The plastic lid of a drone's cargo case hangs from lifting eyes. This part lies inside, under the lid's top, and carries the pull of two eyes out to the side walls.

- The eyes' M8 shanks come through the lid 110 mm to either side of its middle, with nuts beneath.
- The underside of the lid is flat for 187 mm to either side, then curves down into the walls.
- Each eye pulls up with 180 N in flight, and with 900 N in a touchdown at 1 m/s.
- Cargo begins 35 mm below the lid's underside at the highest.
- Case and lid may be wet inside.
- Weight counts, as it flies on every trip.

240 a year.

The walls can take the load but the lid's flat top can't, so the strap has to be a beam across the whole width. It is 370 mm long and ends just before the curve.

From its end to an eye is 75 mm, so 180 N bends it with 13.5 N m. A flat strip would be far too soft. I bend 2 mm 5052 sheet into a channel, 34 mm wide and 24 mm deep, with its flat back against the lid and its flanges down. The nuts sit between the flanges, where a socket still reaches them. Laser and brake need no tooling, and this alloy stands damp without a coating.

The touchdown sets the depth. At the 9 mm holes the stress is about 25 MPa in flight and 130 MPa at 900 N, and this alloy yields near 190, so the strap stays straight in a 1 m/s touchdown. A channel 16 mm deep would do for flight, but 900 N would give it 280 MPa, nearly half as much again as it can take. With 24 mm, 11 mm stay free above the cargo.

The model, in FreeCAD:

```python
"""Lid strap. A channel that takes the pull of two eyes out to the lid's walls.

Drawn upside down: the face against the lid is z = 0, and the flanges point up.
"""

import FreeCAD as App
import Part
from FreeCAD import Vector

CLEAR = {3: 3.4, 4: 4.5, 5: 5.5, 6: 6.6, 8: 9}  # ISO 273 medium
BEND_R = 2
HOOK_Y = 110
STRAP_SIZE, STRAP_T = (34, 370, 24), 2


def pierce(shape, places, d, reach=6):
    """A hole through the sheets at each place."""
    for place in places:
        shape = shape.cut(Part.makeCylinder(d / 2, 2 * reach, place - Vector(0, 0, reach)))
    return shape


wide, long, high = STRAP_SIZE
outer, inner = wide / 2, wide / 2 - STRAP_T
points = [
    (-outer, high), (-outer, 0), (outer, 0), (outer, high),
    (inner, high), (inner, STRAP_T), (-inner, STRAP_T), (-inner, high),
]
section = Part.Face(Part.makePolygon([Vector(x, -long / 2, z) for x, z in points + points[:1]]))
strap = section.extrude(Vector(0, long, 0))

# The bends: outside radius at the lid face, inside radius on the floor of the channel
for z, r in ((0, BEND_R + STRAP_T), (STRAP_T, BEND_R)):
    bends = [e for e in strap.Edges if e.BoundBox.YLength > long - 1 and abs(e.CenterOfMass.z - z) < 0.01]
    strap = strap.makeFillet(r, bends)

strap = pierce(strap, [Vector(0, HOOK_Y, 0), Vector(0, -HOOK_Y, 0)], CLEAR[8])

result = strap
Part.show(result)
```
